Where a cross-brace meets a drone's leg, two mirrored halves close on both tubes; this is the half that lies behind them when the leg stands upright and the brace points left. The leg is 25 mm across and the brace 16 mm, their axes meet at 84° measured from the upper part of the leg, and the brace stops 15 mm short of the leg's axis; each tube has a 4.8 mm cross-hole square to the plane of the two axes, the leg's at the crossing point and the brace's 35 mm from it. A hard landing pulls or pushes the brace with about 370 N, water and grit get in, crews must be able to take the joint apart with hand tools, and 8,000 of this half are needed a year.

A weld would tie leg and brace together for good, so the joint is a clamp that opens. Its two crossing troughs suit die casting in A380 at 8,000 a year, and they draw straight from the die.

The troughs have 2.5 mm walls over about 62 mm of leg. A 3.7 mm web fills the corners between leg and brace, where two M4 screws pass, one on each side of the brace. The half stops 0.3 mm short of the middle plane, so the pair keeps a 0.6 mm gap and the screws clamp the tubes before the halves touch.

Grip alone would depend on how tight a crew sets the screws, so tapered pegs enter the tubes' cross-holes by 2.5 mm. If friction failed, 370 N shared by the pegs of both halves would shear each with 185 / 11.5 = 16 MPa. The pegs also set height and angle when a leg is replaced.

CAD program (FreeCAD, mm):

```python
"""Tee back."""

import math
import FreeCAD as App
import Part
from FreeCAD import Vector

CLEAR = {2.5: 2.9, 3: 3.4, 4: 4.5, 5: 5.5, 6: 6.6}
DRAFT = 1.5
UP = Vector(0, 0, 1)
LEFT = Vector(-1, 0, 0)
LEG_D = 25
LEG_SPLAY = 6.5
LEG_RAKES = {-1: 13.5, 1: 10}
BRACE_D = 16
BRACE_GAP = 15
TEE_SCREWS, TEE_WALL, TEE_GAP = [(-21.5, -13.5), (-19.5, 18.5)], 2.5, 0.3
PEG_D = 4
BRACE_PEG = 20


def slope(angle):
    return math.tan(math.radians(angle))


def outline(points, radius=0, inset=0, z=0):
    """A convex, counterclockwise polygon with rounded corners, drawn in by the inset."""
    points = [Vector(x, y, z) for x, y in points]
    corners = []
    for before, at, after in zip(points[-1:] + points[:-1], points, points[1:] + points[:1]):
        n1 = UP.cross(at - before).normalize()
        n2 = UP.cross(after - at).normalize()
        inward = (n1 + n2) * (1 / (1 + n1.dot(n2)))
        if radius:
            centre = at + inward * radius
            r = radius - inset
            middle = (n1 + n2).normalize()
            corners.append([centre - n1 * r, centre - middle * r, centre - n2 * r])
        else:
            corners.append([at + inward * inset])
    edges = []
    for corner, following in zip(corners, corners[1:] + corners[:1]):
        if radius:
            edges.append(Part.Arc(*corner).toShape())
        edges.append(Part.LineSegment(corner[-1], following[0]).toShape())
    return Part.Wire(edges)


def tapered(points, height, draft, radius=0):
    """A block on the XY plane, narrowing upward."""
    top = outline(points, radius, height * slope(draft), height)
    return Part.makeLoft([outline(points, radius), top], True, True)


def stud(d, z0, z1, draft):
    """A round boss or core: d across at z0, narrowing toward z1 (widening, if the draft is negative)."""
    height = abs(z1 - z0)
    return Part.makeCone(d / 2, d / 2 - height * slope(draft), height, Vector(0, 0, z0), Vector(0, 0, z1 - z0))


def leg_cylinder(r, length):
    return Part.makeCylinder(r, length, Vector(0, length / 2, 0), Vector(0, -1, 0))


# The brace's angle off square to the leg, averaged over the front and rear legs
BRACE_LEAN = sum(
    math.degrees(math.asin(math.sin(math.radians(LEG_SPLAY)) * math.cos(math.radians(rake))))
    for rake in LEG_RAKES.values()
) / len(LEG_RAKES)


def along_brace(shape):
    """Turns a shape laid out along -X onto the brace's axis."""
    return shape.rotated(Vector(0, 0, 0), UP, -BRACE_LEAN)


def brace_cylinder(r, length):
    return along_brace(Part.makeCylinder(r, length, Vector(0, 0, 0), LEFT))


def make_tee_front():
    tee = leg_cylinder(LEG_D / 2 + TEE_WALL, 64)
    tee = tee.fuse(brace_cylinder(BRACE_D / 2 + TEE_WALL, 56))
    tee = tee.fuse(tapered([(0, 30), (-17, 30), (-36, 13), (-38, -4), (-16, -30), (0, -30)], 4, 2, radius=2))
    tee = tee.common(tapered([(20, 31), (-51, 31), (-58, -31), (20, -31)], 20, DRAFT))
    # the screws close this gap on the tubes
    tee = tee.cut(Part.makeBox(100, 80, 20 + TEE_GAP, Vector(-70, -40, -20)))
    tee = tee.cut(leg_cylinder(LEG_D / 2, 70))
    tee = tee.cut(brace_cylinder(BRACE_D / 2, 60))
    tee = tee.fuse(stud(PEG_D, LEG_D / 2 + 1, LEG_D / 2 - 2.5, 5))
    peg = stud(PEG_D, BRACE_D / 2 + 1, BRACE_D / 2 - 2.5, 5)
    tee = tee.fuse(along_brace(peg.translated(LEFT * (BRACE_GAP + BRACE_PEG))))
    for x, y in TEE_SCREWS:
        tee = tee.cut(Part.makeCylinder(CLEAR[4] / 2, 40, Vector(x, y, -10)))
    return tee.removeSplitter()


def make_tee_back():
    return make_tee_front().mirror(Vector(0, 0, 0), UP)


result = make_tee_back()
Part.show(result)
```
